- The white chest of a small humanoid robot. It covers the power converter and speaker and is removed for repairs.
- Datum: the front torso plate's face; heights from the hip axes, x from the middle.
- M2 threads in the 2 mm plate at x ±35, height 100.5, and x ±44, height 17.5.
- Converter: 55 wide, 40 high, 18 deep, centred at height 75. Speaker: 30 x 20 x 10 deep, centred at height 39; its sound must get out.
- Hip brackets turn in front of the plate about x ±32, height 0: radius 11.25, screw heads 7.3 proud.
- The top plate ends at height 108.
- Children handle it, and the robot falls on it. Indoors.
- 400 a year, with little to spend on tools.

ABS takes knocks and comes out of the mould white, with no painting. At 400 a year a two-plate mould is reasonable if nothing needs a slide, so every hole points along the draw and the walls have 1° of draft.

The shell is about 100 mm wide and 112 mm high, with a 2 mm wall. A flange stands 10 mm off the plate, and a domed shield rises another 17 mm, giving the 18 mm converter its depth.

A skirt closes the gap to the plate but runs out between heights 34 and 18. Below that, the flange's back is 8 mm off the plate and clears the hip screws by 0.7 mm.

Six slots, 3 mm high, open over the speaker. Four bosses take M2x12 screws, the upper pair in 4 mm wells. The bosses are cored from behind, to leave 2 mm under each head, so no thick lump sinks the face.

The shield's corner sets the length of the upper pair. Over these screws it is only about 13.5 mm off the plate and falls away steeply. M2x16 screws would hold their heads 14 mm off the plate: less than half of each seat would be there, and the core would break out through the flank by about 1 mm. With M2x12 the upper heads seat at the flange's level like the lower ones, 10 mm off the plate, with 2 mm under them all round.

The part in FreeCAD (millimetres):

```python
"""Chest shell: x from the middle, y up from the hip axes, z to the front. The plate's face is at z = 21."""

import math
import FreeCAD as App
import Part
from FreeCAD import Vector

FRAME = 2
M2_CLOSE = 2.2
DECK = 19
PLATE_Y = DECK + FRAME
WALL, DRAFT = 2, 1
CHEST_Y, CHEST_CROWN_Y, CHEST_CROWN_R, CHEST_CROWN_H = -31, -48, 330, 62
CHEST_EDGE = [(42.5, 105, 2), (50, 54, 30), (50, 13.5, 2), (23, 8, 1), (15, -7.5, 22)]
SHIELD_FOOT = [(32, 103, 0), (40.5, 93, -92), (37.7, 61, -99), (28.6, 23, -109), (19, 3, -125), (0, -6, -180)]  # x, height, heading
SHIELD_TOP = [(27, 98.5, 0), (34.5, 90, -93), (31, 61, -100), (24.5, 33, -109), (16.5, 20.5, -140), (0, 15.3, -180)]
SHIELD_TOP_Y, SHIELD_R, SHIELD_ROOT_R = -46, 5, 2
SKIRT_END = (18, 34)  # the skirt runs out between these heights, clear of the hip brackets
SKIRT_ROOT_R, SKIRT_CORNER_R = WALL / 2, 1.5  # inside, where the skirt meets the flange and at its upper corner on the -x side
VENTS, VENT_W = [(4.5, 19.5, 42.4), (3.7, 16.3, 35.2), (2.7, 14.5, 28)], 3  # from x, to x, height
CHEST_SCREWS = [(35, 100.5, 12), (44, 17.5, 12)]  # x, height, length; all heads seat at the flange's level, as the shield's corner is too low for longer screws
CHEST_BOSS_D, CHEST_WELL_D, CHEST_CORE_D = 5.6, 4, 3.4


def sin(a):
    return math.sin(math.radians(a))


def cos(a):
    return math.cos(math.radians(a))


def tan(a):
    return math.tan(math.radians(a))


def pair(x, y):
    return [(x, y), (-x, y)]


def mirrored(half):
    """A whole outline from its corners on the +x side."""
    return half + [(-x, *rest) for x, *rest in half[::-1] if x]


def outline(corners, inset, z):
    """A wire at height z, inset from clockwise corners (x, y, radius)."""
    points = [Vector(x, y, z) for x, y, _ in corners]
    bends = []
    for i, (_, _, radius) in enumerate(corners):
        b = points[i]
        u = (b - points[i - 1]).normalize()
        v = (points[(i + 1) % len(points)] - b).normalize()
        p = b + Vector(u.y + v.y, -u.x - v.x, 0) * (inset / (1 + u.dot(v)))
        r = radius - inset if u.cross(v).z < 0 else radius + inset
        if r < 1e-6:
            bends.append([p])
            continue
        half_turn = u.getAngle(v) / 2
        reach = r * math.tan(half_turn)
        middle = p + (v - u).normalize() * (r / math.cos(half_turn) - r)
        bends.append([p - u * reach, middle, p + v * reach])
    edges = []
    for bend, following in zip(bends, bends[1:] + bends[:1]):
        if len(bend) == 3:
            edges.append(Part.Arc(*bend).toShape())
        edges.append(Part.makeLine(bend[-1], following[0]))
    return Part.Wire(edges)


def shield(wall):
    """The chest's raised shield on its flange."""
    def closed(half):
        return half + [(-x, h, -turn) for x, h, turn in half[-2::-1]]

    foot = [Vector(x, h, -CHEST_Y) for x, h, _ in closed(SHIELD_FOOT)]
    top = [Vector(x, h, -SHIELD_TOP_Y) for x, h, _ in closed(SHIELD_TOP)]
    runs = [Vector(cos((a[2] + b[2]) / 2), sin((a[2] + b[2]) / 2), 0) for a, b in zip(closed(SHIELD_FOOT), closed(SHIELD_TOP))]
    starts = [a + run.cross(b - a).normalize() * wall for a, b, run in zip(foot, top, runs)]
    rims = []
    for z in (-CHEST_Y - 4, -CHEST_CROWN_Y + 0.5):
        points = [p + (b - a) * ((z - p.z) / (b.z - a.z)) for p, a, b in zip(starts, foot, top)]
        edges = []
        for p, q, u, v in zip(points, points[1:] + points[:1], runs, runs[1:] + runs[:1]):
            reach = 0.36 * (q - p).Length
            curve = Part.BezierCurve()
            curve.setPoles([p, p + u * reach, q - v * reach, q])
            edges.append(curve.toShape())
        rims.append(Part.Wire(edges))
    part = Part.makeLoft(rims, True, True)

    # the crown's sphere has its poles and seam well off the shield
    crown = Part.makeSphere(CHEST_CROWN_R - wall)
    crown.Placement = App.Placement(Vector(0, CHEST_CROWN_H, -CHEST_CROWN_Y - CHEST_CROWN_R), App.Rotation(Vector(1, 0, 0), 90))
    part = part.common(crown)
    rim = [e for f in part.Faces if isinstance(f.Surface, Part.Sphere) for e in f.Edges]
    part = part.makeFillet(SHIELD_R - wall, rim)

    part = part.fuse(Part.makeBox(130, 150, -CHEST_Y - wall - DECK + 1, Vector(-65, -25, DECK - 1)))
    flange = next(f for f in part.Faces if len(f.Wires) > 1)
    root = [e for w in flange.Wires if not w.isSame(flange.OuterWire) for e in w.Edges]
    return part.makeFillet(SHIELD_ROOT_R + wall, root)


def chest_body(wall):
    corners = mirrored(CHEST_EDGE)
    height = -CHEST_CROWN_Y - DECK + 1
    body = Part.makeLoft([outline(corners, wall, DECK), outline(corners, wall + height * tan(DRAFT), DECK + height)], True, True)
    return body.common(shield(wall))


def chest_room():
    """The room inside the chest, rounded all along the skirt."""
    room = chest_body(WALL)
    corner = [e for e in room.Edges
              if e.BoundBox.ZMin < PLATE_Y and e.BoundBox.ZLength > WALL
              and e.CenterOfMass.y > 100 and e.CenterOfMass.x < 0]
    room = room.makeFillet(SKIRT_CORNER_R, corner)
    skirt = [f for f in room.Faces if f.BoundBox.ZMin < PLATE_Y]
    root = [e for f in skirt for e in f.Edges
            if e.BoundBox.ZMin > PLATE_Y and e.CenterOfMass.y > SKIRT_END[0]]
    return room.makeFillet(SKIRT_ROOT_R, root)


def chest_parting():
    """All that lies behind the chest's rim."""
    flange = -CHEST_Y - WALL
    corners = [(-60, flange), (SKIRT_END[0], flange), (SKIRT_END[1], PLATE_Y), (160, PLATE_Y), (160, -20), (-60, -20), (-60, flange)]
    return Part.Face(Part.makePolygon([Vector(-100, y, z) for y, z in corners])).extrude(Vector(200, 0, 0))


def pin(d, x, y, z0, z1, draft=DRAFT):
    """A round pin of diameter d at z0, widening towards z1."""
    length = abs(z1 - z0)
    return Part.makeCone(d / 2, d / 2 + length * tan(draft), length, Vector(x, y, z0), Vector(0, 0, z1 - z0))


def vent(x, y, length):
    """A slot through the crown, centred on x, y."""
    r, z = VENT_W / 2, -CHEST_CROWN_Y
    s = length / 2 - r
    a, b, c, d = Vector(x - s, y - r, z), Vector(x + s, y - r, z), Vector(x + s, y + r, z), Vector(x - s, y + r, z)
    wire = Part.Wire([
        Part.makeLine(a, b),
        Part.Arc(b, Vector(x + s + r, y, z), c).toShape(),
        Part.makeLine(c, d),
        Part.Arc(d, Vector(x - s - r, y, z), a).toShape(),
    ])
    return Part.Face(wire).extrude(Vector(0, 0, -8))


chest = chest_body(0).cut(chest_room()).cut(chest_parting())

inside = chest_body(WALL / 2)
bosses, holes = [], []
for x, h, length in CHEST_SCREWS:
    seat = DECK + length
    for px, py in pair(x, h):
        bosses.append(pin(CHEST_BOSS_D, px, py, PLATE_Y, -CHEST_CROWN_Y).common(inside))
        holes.append(pin(CHEST_WELL_D, px, py, seat, seat + length))  # the room over the screw's head
        holes.append(pin(M2_CLOSE, px, py, seat, DECK))
        holes.append(pin(CHEST_CORE_D, px, py, seat - WALL, DECK, DRAFT / 2))
for boss in bosses:
    chest = chest.fuse(boss)
for hole in holes:
    chest = chest.cut(hole)

for x0, x1, h in VENTS:
    for px, py in pair((x0 + x1) / 2, h):
        chest = chest.cut(vent(px, py, x1 - x0))

result = chest.removeSplitter()
Part.show(result)
```
